Six upright pieces side by side turn each rounded end of a planter's wall, and this is the plain one, 20,000 a year. The wall is 205 mm high. Its outer corners lie on a 110 mm radius at the rim, which shrinks by 0.114 mm for each mm further down. Neighbours stand at 27.5 degrees, or at 15 degrees where the long side begins, and have the same two edges as this piece; they are glued together and must come out flush. A floor with a level edge 8.5 mm thick, rounded to 4 mm, rests in the wall: the underside of that edge is 24 mm above the ground and its tip 11 mm in from the outer face. Below the edge the floor goes on for another 6.5 mm, 20.5 mm in from the outer face. The wall may shrink 1.4 mm toward it. Two steel bands press the piece inward. It holds back wet soil and stands on wet ground in all weathers.

Pine with the grain upright is light and cheap, and hardly changes in height as it gets wet. But plain pine rots on wet ground, from the end grain of the foot upward. So I use blanks of pine sapwood, which takes preservative right through; heartwood hardly takes any. They are pressure-treated for ground contact (use class 4) after their ends are cut and chamfered, and then dried for gluing. Only then are the edges and the groove cut, so that the glue meets fresh wood, and preservative is brushed into the groove. The piece is 18 mm thick and flat, 52 mm from joint to joint at the rim and 41 mm at the foot; that taper gives the wall its lean.

The left edge is a bead of 12 mm radius, the right edge a cove 4 mm deep. A round joint holds neighbours flush while the glue sets, and one pair of cutters serves the 27.5 and the 15 degree joints. The cove would end in an outer lip of only 28 degrees, so I take 1 mm off it.

The floor's groove is 9 mm wide and 8.5 mm deep, tilted so that it is level in the leaning wall. Its root lies 9.6 mm in from the outer face, which gives the 1.4 mm of room. It runs out at both edges, so the router cuts it in one pass. The ends are cut level and chamfered, 1 mm outside and 2 mm inside.

The model, in FreeCAD:

```python
"""End stave."""

from math import atan, cos, degrees, radians, sin, sqrt, tan
import FreeCAD as App
import Part
from FreeCAD import Vector

HEIGHT, LEAN, WALL = 205, 6.5, 18
END_R = 110
END_TURN = 27.5  # from one end stave to the next
JOINT_R = 12  # each stave's left edge is a bead that lies in the cove of its neighbour
LIP = 1  # taken off the cove's outer lip
EASE, EASE_IN = 1, 2  # chamfers across the staves' ends, outside and inside
GROOVE_Z, GROOVE_W, GROOVE_DEPTH, GROOVE_R = 24, 9, 8.5, 4
SLOPE = tan(radians(LEAN))
END = (END_R, END_TURN)
JOINT_CENTRE = sqrt(JOINT_R ** 2 - (WALL / 2) ** 2), WALL / 2
X, Y, Z = Vector(1, 0, 0), Vector(0, 1, 0), Vector(0, 0, 1)


def radius_at(kind, z):
    return kind[0] - (HEIGHT - z) * SLOPE


def half_width(kind, z):
    return radius_at(kind, z) * sin(radians(kind[1] / 2))


def face_lean(kind):
    return degrees(atan(SLOPE * cos(radians(kind[1] / 2))))


def joint_plane(kind, side):
    """Square to a stave's left (-1) or right (1) joint, at the foot: x along the wall, y inward."""
    return App.Placement(
        Vector(side * half_width(kind, 0), 0, 0),
        App.Rotation(X, -face_lean(kind))
        * App.Rotation(Z, side * kind[1] / 2)
        * App.Rotation(X, LEAN),
    )


def stave_side(kind):
    """A stave seen from its edge: y through the wall, z along the grain, both ends level in the tub."""
    lean = radians(face_lean(kind))
    length, skew = HEIGHT / cos(lean), WALL * tan(lean)
    points = [(0, 0), (WALL, -skew), (WALL, length - skew), (0, length), (0, 0)]
    return Part.Face(Part.makePolygon([Vector(0, y, z) for y, z in points]))


def groove_plane(kind):
    """On the inner face, at the groove's lower flank: y level and inward, z up."""
    lean = radians(face_lean(kind))
    return App.Placement(
        Vector(0, WALL, GROOVE_Z / cos(lean) - WALL * tan(lean)),
        App.Rotation(X, -face_lean(kind)),
    )


kind = END

# The blank, of pine sapwood, is pressure-treated (use class 4) and dried at this stage, before the groove and edges are cut
half = half_width(kind, HEIGHT) + WALL / 2
stave = stave_side(kind).translated(Vector(-half, 0, 0)).extrude(Vector(2 * half, 0, 0))
stave = stave.makeChamfer(
    EASE,
    [e for e in stave.Edges if e.BoundBox.XLength > half and e.BoundBox.YMax < EASE / 2],
)
stave = stave.makeChamfer(
    EASE_IN,
    [e for e in stave.Edges if e.BoundBox.XLength > half and e.BoundBox.YMin > WALL - EASE_IN / 2],
)

groove = Part.makeBox(
    2 * HEIGHT, 2 * GROOVE_DEPTH, GROOVE_W, Vector(-HEIGHT, -GROOVE_DEPTH, 0)
)
groove = groove.makeFillet(GROOVE_R, [e for e in groove.Edges if e.BoundBox.XLength > HEIGHT])
groove.Placement = groove_plane(kind)
stave = stave.cut(groove)

joint_foot = Vector(*JOINT_CENTRE, -2 * HEIGHT)
bead = Part.makeBox(
    3 * JOINT_R, 3 * JOINT_R, 4 * HEIGHT, joint_foot - Vector(3 * JOINT_R, 1.5 * JOINT_R, 0)
).cut(Part.makeCylinder(JOINT_R, 4 * HEIGHT, joint_foot))
bead.Placement = joint_plane(kind, -1)
stave = stave.cut(bead)

cove_plane = joint_plane(kind, 1)
cove = Part.makeCylinder(JOINT_R, 4 * HEIGHT, joint_foot)
cove.Placement = cove_plane
stave = stave.cut(cove)

lip = Part.makeBox(HEIGHT, 3 * HEIGHT, 3 * HEIGHT, Vector(0, -1.5 * HEIGHT, -1.5 * HEIGHT))
lip.Placement = App.Placement(
    cove_plane.Base - Vector(LIP, 0, 0),
    App.Rotation(X, Y.cross(cove_plane.Rotation.multVec(Z))),
)
stave = stave.cut(lip)

result = stave
Part.show(result)
```
